Cables pass to the rear of a cable manager through openings in its steel plate, each screened by a bought strip brush. Needed: the part that lines an opening and holds the brush. 60,000 a year.

- Opening: 68.6 x 176.6 mm upright, corners 3 mm, in painted sheet 1.66 mm thick. Measure from its centre.
- Brush: steel back 5 x 5 x 173.5 mm, bristles 58 mm long on one side. It must stay captive without tools or glue.
- Clear passage: at least 150 x 45 mm, with 90% of its width covered by bristles.
- Neighbours leave 38 mm to each side in front of the plate and 36 mm behind it. A rail lies 7.4 mm behind the sheet.
- Cords hang over the lower edge and may pull on any side with 20 N; they must not touch cut steel.
- It goes in from the front by hand.
- Flammability UL 94 V-0.

The brush decides the layout. Its back hides behind a border 15 mm wide on one side, which leaves a port of 54 x 172 mm, with the bristles reaching across 52.6 mm of it. The back slides endwise into a channel 5.2 mm wide, between a low ridge and the outer wall, under five lips. The mouth between ridge and lips is 4 mm, so the 5 mm back cannot roll out. The channel's open end faces the plate's cut edge, which shuts it once the frame is in.

The border, 73 x 189 mm, covers the opening all round. Behind it a rail 5 mm high lines both sides and the lower end, where its inner edge is rounded to 1.2 mm for hanging cords. The upper end is only 3 mm high across the port, so the bristles can pass over it; they bend by 1.3 mm as the brush slides in. Its inner edge is rounded like the rail's, because cords may pull upward too. A 1.7 mm collar would let the bristles pass unbent, but the barbs leave 0.24 mm of play, so it could end 0.2 mm short of the sheet's rear face, and a cord pulled upward would then rub on cut steel. At 3 mm the upper end always reaches at least 1.1 mm past that face. It stops 1.6 mm short of the brush's back, a gap too narrow for a cord.

Five barbs snap behind the sheet, four near the corners and one at the lower end. The frame is moulded in ABS V-0. Windows in the border let the mould form the lips, and three slides form the barbs.

The part in FreeCAD (millimetres):

```python
"""Brush frame, lying on its face: z = 0 is the border's back, +z points to the rear and +y down, to the lower end."""

import math

import FreeCAD as App
import Part
from FreeCAD import Vector

DRAFT = 1
PLAY = 0.3  # between a moulding and the bare steel; the coat takes 0.08 of it
STEP = 0.2  # where two pieces of mould steel meet
LAND = 0.5  # flat at the point of each barb
SHEET = 1.5
OPENING_R = 3
SHOULDER = SHEET + 0.4  # where the barbs lie behind the twice coated plate
WALL = 2
FRAME_W, FRAME_L, FRAME_R, EDGE_R = 73, 189, 1.5, 0.8
PORT_LEFT, PORT_RIGHT, PORT_L = -32.5, 21.5, 172
LIPS, LIP_PITCH, LIP_L, LIP_W = 5, 36, 7, 3
COLLAR_W, COLLAR_L, COLLAR_H = 68, 176, 1.7  # its ridge lies under the bristles
UPPER_H = 3  # upper end: keeps cords off the cut steel; the bristles bend over it as the brush slides in
LIP_T, RIDGE_T, RAIL_R = 1.5, 1.5, 1.2
BARB_L, BARB_Y = 8, 77  # two barbs on each side, near the stiff corners, and one at the lower end
SIDE_CATCH, END_CATCH = 0.8, 0.6  # their overlap on the steel
BACK_W, BACK_T, BACK_PLAY = 5, 5, 0.1  # crimped steel back
CHANNEL_X = COLLAR_W / 2 - WALL  # the wall behind it

ORIGIN = Vector(0, 0, 0)
Z_AXIS = Vector(0, 0, 1)


def rounded(width, length, radius, centre=ORIGIN):
    """A rectangle with round corners."""
    x, y = width / 2 - radius, length / 2 - radius
    corners = [centre + Vector(*c) for c in ((x, y, 0), (-x, y, 0), (-x, -y, 0), (x, -y, 0))]
    if radius == 0:
        return Part.makePolygon(corners + corners[:1])
    arcs = [Part.makeCircle(radius, c, Z_AXIS, 90 * i, 90 * i + 90) for i, c in enumerate(corners)]
    edges = []
    for arc, following in zip(arcs, arcs[1:] + arcs[:1]):
        edges += [arc, Part.makeLine(arc.Vertexes[-1].Point, following.Vertexes[0].Point)]
    return Part.Wire(edges)


def tapered(width, length, radius, height, centre=ORIGIN, draft=DRAFT):
    """Block on a rounded rectangle that narrows upwards by the draft, or widens if that is negative."""
    inset = height * math.tan(math.radians(draft))
    top_radius = radius - inset if radius else 0
    bottom = rounded(width, length, radius, centre)
    top = rounded(width - 2 * inset, length - 2 * inset, top_radius, centre + Vector(0, 0, height))
    return Part.makeLoft([bottom, top], True, True)


def channel(left, right, height):
    """Cutter that widens upwards by the draft and runs out at the end where the brush slides in."""
    centre = Vector((left + right) / 2, (PORT_L - FRAME_L) / 2, 0)
    return tapered(right - left, FRAME_L, 0, height, centre, -DRAFT)


def lip_row(width, length, height, x, z):
    """One tapered block at each of the five lips."""
    first = -(LIPS - 1) / 2 * LIP_PITCH
    return [tapered(width, length, 0, height, Vector(x, first + i * LIP_PITCH, z)) for i in range(LIPS)]


def lip_windows():
    """The five windows in the wide border, each running through to a lip."""
    width = LIP_W + 3 * STEP
    return lip_row(width, LIP_L, WALL + BACK_T, CHANNEL_X - LIP_W - STEP + width / 2, -WALL)


def barb(wall, catch):
    """Stands on the collar's outside, at x = wall, and snaps behind the plate."""
    tip, root = wall + PLAY + catch, wall - STEP
    profile = [(root, SHOULDER), (tip, SHOULDER), (tip, SHOULDER + LAND), (root, BACK_T - STEP), (root, SHOULDER)]
    outline = Part.makePolygon([Vector(x, -BARB_L / 2, z) for x, z in profile])
    return Part.Face(outline).extrude(Vector(0, BARB_L, 0))


def frame_rail(left, right, height):
    """Stiffens both sides and the lower end, and is rounded where cables hang on it."""
    start = -(BARB_Y + BARB_L)
    rail = tapered(COLLAR_W, COLLAR_L, OPENING_R - PLAY, height)
    rail = rail.common(tapered(2 * COLLAR_W, COLLAR_L, 0, height, Vector(0, start + COLLAR_L / 2, 0)))
    rail = rail.cut(channel(left, right, height))
    target = Vector(0, PORT_L / 2, height)
    edge = min(rail.Edges, key=lambda e: e.CenterOfMass.distanceToPoint(target))
    return rail.makeFillet(RAIL_R, [edge])


back_x = CHANNEL_X - BACK_W - 2 * BACK_PLAY

# border
port_outline = rounded(PORT_RIGHT - PORT_LEFT, PORT_L, EDGE_R, Vector((PORT_LEFT + PORT_RIGHT) / 2, 0, 0))
port = Part.Face(port_outline).extrude(Vector(0, 0, -WALL))
frame = Part.Face(rounded(FRAME_W, FRAME_L, FRAME_R)).extrude(Vector(0, 0, -WALL)).cut(port)
front = min(frame.Faces, key=lambda f: f.CenterOfMass.z)
frame = frame.makeFillet(EDGE_R, front.Edges)

# low collar over the plate's cut edge, open where the brush slides in; ridge in front of the brush's back
ridge_x = back_x - RIDGE_T
collar_port = tapered(
    ridge_x - PORT_LEFT, PORT_L, EDGE_R, COLLAR_H, Vector((PORT_LEFT + ridge_x) / 2, 0, 0), -DRAFT
)
collar = tapered(COLLAR_W, COLLAR_L, OPENING_R - PLAY, COLLAR_H)
collar = collar.cut(collar_port).cut(channel(back_x, CHANNEL_X, COLLAR_H))
# upper end: the same rail, lower and turned round, which stops at the ridge to leave the channel open
upper_end = frame_rail(-CHANNEL_X, -PORT_LEFT, UPPER_H).rotated(ORIGIN, Z_AXIS, 180)
upper_end = upper_end.cut(channel(ridge_x, COLLAR_W, UPPER_H))
frame = frame.fuse(collar).fuse(frame_rail(PORT_LEFT, CHANNEL_X, BACK_T)).fuse(upper_end)

# five lips, which bear on the brush's back
lip_width = LIP_W + WALL - STEP
lips = lip_row(lip_width, LIP_L - 2 * STEP, LIP_T, CHANNEL_X - LIP_W + lip_width / 2, BACK_T)
for window in lip_windows():
    frame = frame.cut(window)
for lip in lips:
    frame = frame.fuse(lip)

# barbs
for y in (-BARB_Y, BARB_Y):
    side_barb = barb(COLLAR_W / 2, SIDE_CATCH).translated(Vector(0, y, 0))
    frame = frame.fuse(side_barb).fuse(side_barb.rotated(ORIGIN, Z_AXIS, 180))
frame = frame.fuse(barb(COLLAR_L / 2, END_CATCH).rotated(ORIGIN, Z_AXIS, 90))

result = frame.removeSplitter()
Part.show(result)
```
